Design the lowest plate of a drone's frame. A battery module hangs under it, and a central rod that pulls the lower covers together and carries the payload is anchored in it.

Datum is the body's axis, angles seen from above. Four M4 screws at 48.6 mm radius, at 0, 90, 180 and 270°, fix the plate up to tie rods. The M8 rod is on the axis, with a nut on top. Two M4 battery studs stand at 18.4 mm, at 45 and 225°. Three leads pass at 12.2 mm, at 105, 195 and 285°, in rubber grommets that need 7 mm holes in a 6.35 mm panel. The shell around has a 105.2 mm bore.

In a 3 g landing the rod and the battery together pull down with about 380 N. Keep it light. 200 a year.

The plate is a 104.8 mm disc of 6.35 mm 6061, which slips into the shell with 0.2 mm all round. The thickness suits the grommets. It also gives five turns of M8 thread, so the rod is held by the plate as well as by its nut.

Eight 20 mm windows on a 34 mm radius take 43 g out of a 148 g disc. The spokes between them are 6 mm wide. If only four of them carried the 380 N, each would see 95 N at about 17 mm from its tie rod: 1,600 N mm on 40 mm³, or 40 MPa.

The outline and the larger holes are laser cut, which needs no tool at 200 a year. The small holes are drilled in a jig, the middle one is tapped, and the plate is tumbled.

The part in OpenSCAD (millimetres):

```openscad
// Deck.

$fn = 192;

DECK_GROMMET = [7, 5, 6.35];
FRAME_D = 104.8;
TIE_R = 48.6;
LEG_ANGLES = [0, 90, 180, 270];
DECK_T = 6.35;
WIRE_R = 12.2;
DECK_WINDOW = [34, 20];
DRAW_ROD = [8, 210, 296];  // thread, length, top
TAB_ANGLE = 120;
STUD_R = 18.4;
BATTERY_TURN = 45;
MONITOR_LANE = 30;

function polar(radius, angle) = [radius * cos(angle), radius * sin(angle)];

MODULE_WAYS = [TAB_ANGLE, MONITOR_LANE, -TAB_ANGLE / 2];  // where a module's plus lead, monitor lead and minus lead leave it
DECK_WAYS = [for (turn = MODULE_WAYS) polar(WIRE_R, BATTERY_TURN + 180 - turn)];
STUD_HOLES = [for (turn = [0, 180]) polar(STUD_R, BATTERY_TURN + turn)];

module holes(places, d) {
    for (place = places)
        translate(place)
            circle(d = d);
}

linear_extrude(DECK_T)
    difference() {
        circle(d = FRAME_D);
        circle(d = DRAW_ROD[0]);
        holes(STUD_HOLES, 4.3);
        holes([for (turn = LEG_ANGLES) polar(TIE_R, turn)], 4.3);
        holes(DECK_WAYS, DECK_GROMMET[0]);
        holes([for (i = [0:7]) polar(DECK_WINDOW[0], 22.5 + i * 45)], DECK_WINDOW[1]);
    }
```
